A walking robot's box-shaped body is closed at each end by a plate, and the front one carries an instrument head; the rear one carries a switch on the same flange. Two are needed a year, both alike. Positions are from the middle of the bottom edge, in mm.

- Instrument flange: 64 bore, sixteen M6 on a 98 circle, centred 150 up. Load: 45 kg, 300 ahead of the plate.
- Side walls: inner faces at ±216, 275 high, each with holes for M6 at 60, 137.5 and 215 up.
- Keel and ridge beams behind the plate: centred 21 and 325 up, each with four M5 threads at ±13 across and ±6.5 up. The ridge's top is at 340.
- Corner panels in front: M6 threads at ±106.6 across, 9 and 266 up; 6 mm dowels at ±106.6, 22 and 253 up.
- Two cable grommets at ±154, 125 up, for a 20 hole in 4 mm plate.
- Belly plate: 5 thick, without holes here, flat against the whole bottom edge.

The plate must take screws through its face and into its edges. An M6 thread in the edge sets the thickness: 12 mm leaves 3 mm of metal on each side of it. 6061-T6 plate is strong enough, since the head's 45 x 9.81 x 0.3 = 132 N m puts only about 340 N on the most loaded flange screw.

Most of the face needs no such thickness. Six pockets, 8 mm deep, leave a 4 mm floor, which is also what the grommets clip into. Round the port the full thickness stays out to a radius of 72 mm, well beyond the screws. All pockets open to one face and have a 10 mm radius round the floor, so the plate is milled from that side; the edges are tapped in a jig.

The beam screws' heads are sunk, with 6.8 mm left under them. The outline slopes from 275 mm at the walls to 340 mm at 84 mm from the middle, and is level between. The lower pockets have no drain holes to the bottom edge, where the belly plate would shut them. They need none: the pockets' rounded lower sides fall about 10 mm toward the open face, and shed water there.

CAD program (CadQuery, mm):

```python
"""End plate."""

import math
import cadquery as cq

CLEARANCE = {3: 3.4, 4: 4.5, 5: 5.5, 6: 6.6, 8: 9}
COUNTERBORE = {3: 6.5, 4: 8, 5: 10, 6: 11}
DOWEL = 6
BALL = 10  # radius round the floor of the plates' pockets
PLATE = 12
WALL_IN = 216
WALL_H = 275
ROOF_X = 84
ROOF_H = 340
SECTION = [(-WALL_IN, 0), (WALL_IN, 0), (WALL_IN, WALL_H), (ROOF_X, ROOF_H), (-ROOF_X, ROOF_H), (-WALL_IN, WALL_H)]
WALL_SCREW_Z, EDGE_THREAD = (60, 137.5, 215), 16
PORT, PORT_Z, PORT_CIRCLE, PORT_HOLES = 64, 150, 98, 16
END_PIN_Z, END_PIN, END_PIN_DEPTH = (48, 86, 212, 244, 281), 4, 6
END_POCKET_DEPTH = 8
GROMMET_AT, GROMMET = (154, 125), (16, 20, 22, 25)  # behind the corner panels: bore, groove, lip, flange
END_POCKETS = [
    [(70, 203, 2), (66, 309, 6), (42, 303, 12), (26, 234, 3), (0, PORT_Z, -82)],
    [(38, 20, 2), (70, 20, 2), (70, 97, 2), (0, PORT_Z, -82), (27, 65, 3)],
    [(130, 24, 3), (178, 24, 3), (178, 268, 3), (130, 292, 3)],
]
BEAM_Z = (21, ROOF_H - 15)
BEAM_SCREWS = [(x, z) for x in (-13, 13) for z in (-6.5, 6.5)]
PANEL_SCREW_DEPTH, PANEL_SCREW_Z, PANEL_DOWEL_Z = 16, (9, WALL_H - 9), (22, WALL_H - 22)  # behind the face, on the mitre


def tangents(belt, grow=0):
    """The straight runs of a belt: start and end."""
    circles = [(x, y, r + grow) for x, y, r in belt]
    runs = []
    for (x0, y0, r0), (x1, y1, r1) in zip(circles, circles[1:] + circles[:1]):
        heading = math.atan2(y1 - y0, x1 - x0) + math.asin((r0 - r1) / math.hypot(x1 - x0, y1 - y0))
        nx, ny = math.sin(heading), -math.cos(heading)
        runs.append(((x0 + r0 * nx, y0 + r0 * ny), (x1 + r1 * nx, y1 + r1 * ny)))
    return runs


def dish(belt, floor, radius, grow=0):
    """A pocket from its floor up, with a radius round the floor."""
    runs = tangents(belt, grow)
    outline = cq.Workplane("XY", origin=(0, 0, floor)).moveTo(*runs[0][0])
    for (_, end), after in zip(runs, runs[1:] + runs[:1]):
        outline = outline.lineTo(*end).tangentArcPoint(after[0], relative=False)
    return outline.close().extrude(40).faces("<Z").edges().fillet(radius)


MITRE = PANEL_SCREW_DEPTH * math.sqrt(2)  # from the panel's face to its screws, along plate and wall
END_PANEL_SCREWS, END_DOWELS = ([(s * (ROOF_X + MITRE), z) for s in (-1, 1) for z in heights] for heights in (PANEL_SCREW_Z, PANEL_DOWEL_Z))
END_BEAM_SCREWS = [(x, beam + z) for beam in BEAM_Z for x, z in BEAM_SCREWS]
END_BEAM_SEAT = 6.8
GROMMET_HOLES = [(s * GROMMET_AT[0], GROMMET_AT[1]) for s in (-1, 1)]


def make_end_plate():
    """X across the body, Y up, Z outward. The port and its circle of M6 take the instrument head in front, and the main switch at the rear."""
    plate = cq.Workplane("XY").polyline(SECTION).close().extrude(PLATE)
    for belt in END_POCKETS:
        pocket = dish(belt, PLATE - END_POCKET_DEPTH, BALL, BALL)
        plate = plate.cut(pocket).cut(pocket.mirror("YZ"))
    plate = (
        plate.faces(">Z").workplane(origin=(0, 0, PLATE))
        .center(0, PORT_Z)
        .hole(PORT)
        .polarArray(PORT_CIRCLE / 2, 0, 360, PORT_HOLES)
        .hole(6)
        .center(0, -PORT_Z)
        .pushPoints([(0, z) for z in END_PIN_Z])
        .hole(END_PIN, END_PIN_DEPTH)
        .pushPoints(END_BEAM_SCREWS)
        .cboreHole(CLEARANCE[5], COUNTERBORE[5], PLATE - END_BEAM_SEAT)
        .pushPoints(END_PANEL_SCREWS)
        .hole(CLEARANCE[6])
        .pushPoints(END_DOWELS)
        .hole(DOWEL)
        .pushPoints(GROMMET_HOLES)
        .hole(GROMMET[1])
    )
    for s in (-1, 1):
        wall_threads = (
            cq.Workplane("YZ", origin=(s * WALL_IN, 0, 0))
            .pushPoints([(z, PLATE / 2) for z in WALL_SCREW_Z])
            .circle(6 / 2)
            .extrude(-s * EDGE_THREAD)
        )
        plate = plate.cut(wall_threads)
    return plate


result = make_end_plate()
```
